On a gantry's moving beam, 20 mm thick, stands a bracket that tows the end of a cable chain lying above the fixed top frame. Measured from the midpoint of two M4 threads, 12 mm apart along the beam's top, the chain's end fixes to a face 20 mm to the right, by two M3 screws 146 mm in front, at 49 and 57 mm up, and its cables need tying down 26 mm in front at the same height; the top frame lies from 30 to 40 mm up, with a slot from 13 to 37 mm right that reaches 162 mm forward and 121 mm back from mid-travel. The beam moves 103 mm each way, a circuit board then stands 15 mm behind the threads, the load is only a 45 g chain with its cables, and we build 150 machines a year.

The chain lies above the frame and the beam below it, so the bracket has to rise through the slot and then reach forward. One piece of 2 mm DC01 does both: laser-cut as an angled blank, with a single bend between foot and upright. 

The foot is 20 mm wide, like the beam's top. The upright is as wide, and only this passes through the frame as the beam travels, with 8 mm left at the slot's rear end. Above it a 20 mm high arm runs 146 mm forward to the chain, 3 mm clear of the frame's top. With the beam at mid-travel the whole arm fits lengthwise through the slot, so the tower can be screwed on before the beam goes in.

Nothing projects behind the beam, which keeps 5 mm to the circuit board at the end of travel. Two pairs of 3.4 mm holes take the chain's end and the cable tie.

CAD program (build123d, mm):

```python
"""Chain tower. Rises from the beam through the top frame and tows the depth chain's moving end.

x runs right and y back from the machine's middle, z up from the bench. With the beam at mid-travel,
the midpoint of the two M4 threads lies at (186, 68, 567).
"""

from build123d import *

UP, DOWN, FRONT, BACK, RIGHT, LEFT = Rot(0, 0, 0), Rot(180, 0, 0), Rot(90, 0, 0), Rot(-90, 0, 0), Rot(0, 90, 0), Rot(0, -90, 0)
ABOVE, BELOW = (Align.CENTER, Align.CENTER, Align.MIN), (Align.CENTER, Align.CENTER, Align.MAX)
CUT = Mode.SUBTRACT


def row(pitch, count=2, middle=0):
    return [middle + pitch * (k - (count - 1) / 2) for k in range(count)]


def grid(xs, ys, zs, face=UP, frame=UP):
    """A place at each x, y and z (one size or several), looking the way of face."""
    xs, ys, zs = (v if isinstance(v, (list, tuple)) else [v] for v in (xs, ys, zs))
    return [frame * Pos(x, y, z) * face for x in xs for y in ys for z in zs]


HEIGHT = 648
BASE_TOP = 56
FRAME_Z = 597
BASE_SKIN = 8
FRAME_T = 10
CAP_WALL = 3
FRAME_TOP = FRAME_Z + FRAME_T
POST_FACE = 52
SHEET = 1.5
BRACKET_T = 2
DIAGONAL = Rot(0, 0, 45)
DECK_T = 4
PLACE_PITCH = 101
LOCATOR_T = 1.5
LEAF_X = (22.5, 40)
LEAF_T = 0.5
LEAF_WASHER_T = 0.3
STRIPPER_Z = 208
BLOCK_Z = 212
BLOCK_TOP = 234
SEAL_TOP = 240
PISTON_HEAD = 5
ASPIRATE, BLOW_OUT, EJECT = 16, 2, 13  # 16 of stroke draws 28 microlitres; the stripper runs down to the nozzles' ends
PISTON_Z = SEAL_TOP + EJECT + BLOW_OUT
DRIVE_Z, DRIVE_TOP, NUT_L, PLATE = PISTON_Z + PISTON_HEAD, PISTON_Z + 31, 18, 10
MOTOR_PLATE_Z = DRIVE_TOP + NUT_L + ASPIRATE
BLOCK_Y = (-45, 48)
STRIPPER_COLUMNS = grid(row(118), row(54), 0)
GRIPPER_X = -150
SLIDE_Y, SLIDE_TOP, MAST_X, MAST_Y, MAST_TOP = (48, 56), 390, (-195.3, 84.3), (72, 90), 490.3
SLIDE_SCREW_X = row(118) + row(44)
NECK_X = -39
LEG_X, LEG_Z = (-190.3, -96), 148.7  # the mast's leg closes the gripper housing at the rear
OVERRUN = 2
LIFT_Y = 38
SHELF_Z = SLIDE_TOP + PLATE + NUT_L + OVERRUN
COVER_WALL = 2.5
COVER_SCREW_Y = 78
JAW_BASE_Z = 234
JAW_X = (-14, 40)
JAW_Z = 219.25
JAW_T = 9.5
JAW_RUNNER_Y = 25
FINGER_T = 2.5
RAILS = {20: (17.5, 60, 6, 9.5, 8.5), 15: (10, 40, 3.5, 6, 4.5), 9: (6.5, 20, 3.5, 6, 3.5)}  # width: height, pitch, hole, counterbore, its depth
RUNNERS = {20: (77.5, 44, 4.6, 30, 36, 32, 5, 6), 15: (58.8, 32, 4, 16, 25, 25, 3, 4), 9: (28.9, 20, 2, 10, 10, 15, 3, 3)}  # length, width, gap, top, pitches, thread, depth
MOTORS = {23: (56.4, 56, 47.14, 38.1), 17: (42.3, 48, 31, 22)}  # NEMA size: side, length, screw pitch, pilot
END_STOP = 10
TIE_ARM = 9
BELT_T = 1.2
CHAIN_R, CHAIN_H, CHAIN_W, CHAIN_END = 28, 15, 24, 20
X_CENTRES = 672
Y_CENTRES = 390
BEAM_Y = (58, 78)
BEAM_Z = (491, 567)
X_RAIL_Z = 553
X_BELT_Z = 519
FOOT_T = 30
Y_MOTOR_Y = 225
MOTOR_BLOCK_H = 35
SPACER_L = 8
IDLER_L = 13
X_IDLER = Pos(-X_CENTRES / 2, BEAM_Y[0], X_BELT_Z) * FRONT
Y_IDLER = Pos(0, Y_MOTOR_Y - Y_CENTRES, FRAME_Z) * Rot(0, 0, 90) * DOWN
CLAMP_T = 12
ARM_L = 110
ARMS = grid(row(716), BEAM_Y[0], 511, FRONT)
ANCHOR_X, Y_CHAIN_Y, CHAIN_SPAN = 278, -88, 2 * CHAIN_R + CHAIN_H + 1
Y_CHAIN = Pos(ANCHOR_X, Y_CHAIN_Y, FRAME_TOP + CHAIN_W / 2 + 1) * LEFT * Rot(0, 0, -90)
TOWER_X, TOWER_TIE_Y = ANCHOR_X - CHAIN_SPAN, 42
TRAY_X = (-270, 25)
BOARD_T = 1.6
CAP_PILLARS = grid(row(310, 3), row(200), HEIGHT - CAP_WALL)
CAP, BUTTON, SUNK, PAN, THUMB = "ISO4762 M", "ISO7380 M", "ISO10642 M", "ISO7045 M", "thumb screw M"
CLEARANCE, COUNTERBORE = {2: 2.2, 3: 3.4, 4: 4.5, 5: 5.5, 6: 6.6}, {3: 6.5, 4: 8, 5: 10, 6: 11}
SCREWS = {
    "Post screw": (CAP, 6, 25, BASE_SKIN - 1, grid(43.5, row(32), BASE_TOP, DOWN, DIAGONAL)),
    "Frame screw": (CAP, 6, 25, FRAME_T, grid(43.5, row(32), FRAME_Z, UP, DIAGONAL)),
    "Strip screw": (BUTTON, 3, 6, SHEET, grid(POST_FACE - SHEET, row(18), row(200, 3, 275), RIGHT, DIAGONAL)),
    "Fascia screw": (BUTTON, 4, 10, SHEET, grid(row(170, 3), 10.5, FRAME_Z, DOWN)),
    "Cap screw": (SUNK, 3, 8, CAP_WALL, CAP_PILLARS),
    "Deck screw": (BUTTON, 5, 10, DECK_T / 2, grid((-290, 206), (-225, 116), BASE_TOP)),
    "Locator screw": (BUTTON, 4, 6, LOCATOR_T, grid(0, row(PLACE_PITCH), 0)),
    "Leaf screw": (PAN, 2, 2, LEAF_T + LEAF_WASHER_T, grid(row(10, 2, sum(LEAF_X) / 2), 52, LOCATOR_T)),  # the washer keeps its tip off the deck
    "X rail screw": (CAP, 5, 20, 9, grid(row(RAILS[20][1], 12), 0, 0)),
    "Y rail screw": (CAP, 5, 18, 9, grid(row(RAILS[20][1], 5), 0, 0)),
    "Lift rail screw": (CAP, 3, 12, 5.5, grid(row(RAILS[15][1], 5), 0, 0)),
    "Jaw rail screw": (CAP, 3, 10, 3, grid(row(RAILS[9][1], 5), 0, 0)),
    "X runner screw": (CAP, 5, 18, 12.8, grid(*map(row, RUNNERS[20][4:6]), RUNNERS[20][3])),
    "Y runner screw": (CAP, 5, 35, FOOT_T, grid(*map(row, RUNNERS[20][4:6]), RUNNERS[20][3])),
    "Lift runner screw": (CAP, 3, 8, 4.5, grid(*map(row, RUNNERS[15][4:6]), RUNNERS[15][3])),
    "Jaw runner screw": (CAP, 3, 12, JAW_T, grid(*map(row, RUNNERS[9][4:6]), RUNNERS[9][3])),
    "Beam screw": (CAP, 6, 25, 13.5, grid(0, BEAM_Y[1], (544, 558), FRONT)),
    "Motor screw": (CAP, 4, 10, 5, grid(row(MOTORS[23][2]), row(MOTORS[23][2]), 0, DOWN)),
    "Jaw motor screw": (CAP, 3, 10, 6, grid(row(MOTORS[17][2]), row(MOTORS[17][2]), 0)),
    "Motor block screw": (CAP, 5, 12, 4.5, grid(0, row(43), MOTOR_BLOCK_H)),
    "X idler screw": (CAP, 5, 50, SPACER_L + IDLER_L, [X_IDLER]),
    "Y idler screw": (CAP, 5, 40, SPACER_L + IDLER_L, [Y_IDLER]),
    "Clamp screw": (CAP, 3, 30, 24, grid(row(8), CLAMP_T / 2, 0)),
    "Belt screw": (CAP, 3, 20, CLAMP_T + BELT_T, grid(row(21), -BELT_T, (7, 24), BACK)),
    "Trough screw": (BUTTON, 5, 10, BRACKET_T, [p * Pos(0, 0, ARM_L) for p in ARMS]),
    "Chain screw": (BUTTON, 3, 5, 2.5, grid(-CHAIN_END / 2, row(8), 0)),
    "Anchor screw": (BUTTON, 4, 10, BRACKET_T, grid(ANCHOR_X + 14, row(18, 2, Y_CHAIN_Y + 18), FRAME_TOP)),
    "Tower screw": (BUTTON, 4, 10, BRACKET_T, grid(row(12, 2, TOWER_X - 20), sum(BEAM_Y) / 2, BEAM_Z[1])),
    "Tow bracket screw": (BUTTON, 4, 10, BRACKET_T, grid(NECK_X, MAST_Y[0], row(12, 2, X_RAIL_Z), FRONT)),
    "End stop screw": (BUTTON, 5, 16, END_STOP + 1, [UP]),
    "Shelf screw": (CAP, 5, 30, MAST_Y[1] - MAST_Y[0], grid((-177, -153, -60, 40), MAST_Y[0], SHELF_Z + PLATE / 2, BACK)),
    "Nut screw": (CAP, 3, 10, 4, [Rot(0, 0, a) * Pos(10, 0) for a in range(45, 360, 90)]),
    "Nut bracket screw": (CAP, 4, 20, PLATE, grid(row(34), sum(SLIDE_Y) / 2 - LIFT_Y, -PLATE)),
    "Block screw": (CAP, 4, 12, 3.6, grid(SLIDE_SCREW_X, SLIDE_Y[0], (BLOCK_Z + 6, BLOCK_TOP - 6), BACK)),
    "Motor plate screw": (CAP, 4, 12, 3.6, grid(SLIDE_SCREW_X, SLIDE_Y[0], MOTOR_PLATE_Z + PLATE / 2, BACK)),
    "Seal plate screw": (CAP, 3, 8, 2.5, grid(row(30, 4), row(80), BLOCK_TOP)),
    "Piston plate screw": (CAP, 3, 12, 7.5, grid(row(120), row(74), DRIVE_Z) + grid(row(50), row(79), DRIVE_Z)),
    "Stripper screw": (SUNK, 3, 10, BLOCK_Z - STRIPPER_Z, [p * Pos(0, 0, BLOCK_Z) * DOWN for p in STRIPPER_COLUMNS]),
    "Housing screw": (BUTTON, 3, 8, COVER_WALL, grid(row(80), BLOCK_Y[0], MOTOR_PLATE_Z + PLATE / 2, FRONT)),
    "Thumb screw": (THUMB, 3, 8, COVER_WALL, grid(9, BLOCK_Y[0], 226, FRONT)),
    "Jaw base screw": (CAP, 4, 16, 8, grid((-26, 30), SLIDE_Y[0], JAW_BASE_Z + PLATE / 2, BACK)),
    "Finger screw": (SUNK, 3, 8, FINGER_T, grid(row(9), JAW_Z, 0)),
    "Spring screw": (CAP, 3, 16, 9, grid(JAW_X[0], JAW_RUNNER_Y, 0, LEFT)),
    "Shell screw": (SUNK, 3, 8, COVER_WALL + 0.2, grid((-29, 40), COVER_SCREW_Y, LEG_Z, DOWN) + grid(MAST_X[0] - GRIPPER_X, COVER_SCREW_Y, 476, LEFT) + grid(50, COVER_SCREW_Y, MAST_TOP)),
    "Cover screw": (SUNK, 3, 8, COVER_WALL + 0.2, grid(MAST_X[1], COVER_SCREW_Y, (275, 470), RIGHT) + grid(16, COVER_SCREW_Y, MAST_TOP)),
    "Panel screw": (SUNK, 3, 8, COVER_WALL + 0.2, grid(LEG_X[0] - GRIPPER_X, COVER_SCREW_Y, (185, 300), LEFT) + grid(MAST_X[0] - GRIPPER_X, COVER_SCREW_Y, 448, LEFT)),
    "Tray screw": (BUTTON, 4, 10, BRACKET_T, grid((TRAY_X[0] + 8, TRAY_X[1] - 8), (133, 250), FRAME_TOP)),
    "Supply screw": (BUTTON, 3, 4, BRACKET_T, grid(row(117), row(77), 0, DOWN)),  # the supply takes 2 of screw at most
    "Board screw": (BUTTON, 3, 6, BOARD_T, [UP]),
    "Mount screw": (BUTTON, 3, 6, 2, grid(TIE_ARM, 0, 0)),
    "Short mount screw": (BUTTON, 3, 5, 2, grid(TIE_ARM, 0, 0)),  # its thread is blind in the base's skin
}


def slab(xs, ys, zs, radius=0, mode=Mode.ADD):
    """A block between these sizes, with its upright corners rounded."""
    with BuildSketch(Plane.XY.offset(zs[0])) as plan:
        with Locations((sum(xs) / 2, sum(ys) / 2)):
            Rectangle(xs[1] - xs[0], ys[1] - ys[0])
        if radius:
            fillet(plan.vertices(), radius)
    extrude(plan.sketch, zs[1] - zs[0], mode=mode)


def holes(places, d, z0, z1):
    with Locations([p * Pos(0, 0, z0) for p in places]):
        Cylinder(d / 2, z1 - z0, align=ABOVE, mode=CUT)


def spots(screw, frames=(UP,)):
    return [frame * p for frame in frames for p in SCREWS[screw][4]]


def cleared(screw, frames=(UP,), sink=0):
    standard, d, _, grip, _ = SCREWS[screw]
    holes(spots(screw, frames), CLEARANCE[d], 0, grip)
    if sink:
        holes(spots(screw, frames), COUNTERBORE[d], grip, grip + sink)
    if standard == SUNK:
        with Locations([p * Pos(0, 0, grip) for p in spots(screw, frames)]):
            Cone(0, 1.12 * d, 1.12 * d, align=BELOW, mode=CUT)


def folded(plane, inside, thickness, width, radius=None):
    """Sheet bent along a line of corners, the metal on its right, centred on the plane."""
    with BuildPart() as part:
        with BuildSketch(plane):
            with BuildLine():
                FilletPolyline(*inside, radius=radius or thickness)
                offset(amount=thickness, side=Side.RIGHT)
            make_face()
        extrude(amount=width / 2, both=True)
    return part.part


z, middle = BEAM_Z[1] + BRACKET_T, Y_CHAIN.position.Z
with BuildPart() as tower:
    add(folded(Plane.XZ.offset(-sum(BEAM_Y) / 2), [(TOWER_X - 33, z), (TOWER_X - BRACKET_T, z), (TOWER_X - BRACKET_T, middle)], BRACKET_T, 20))
    slab((TOWER_X - BRACKET_T, TOWER_X), (Y_CHAIN_Y, BEAM_Y[1]), row(20, 2, middle))
    cleared("Tower screw")
    holes(grid(TOWER_X, (Y_CHAIN_Y + CHAIN_END / 2, TOWER_TIE_Y), row(8, 2, middle), RIGHT), 3.4, -BRACKET_T, 0)

result = tower.part
```
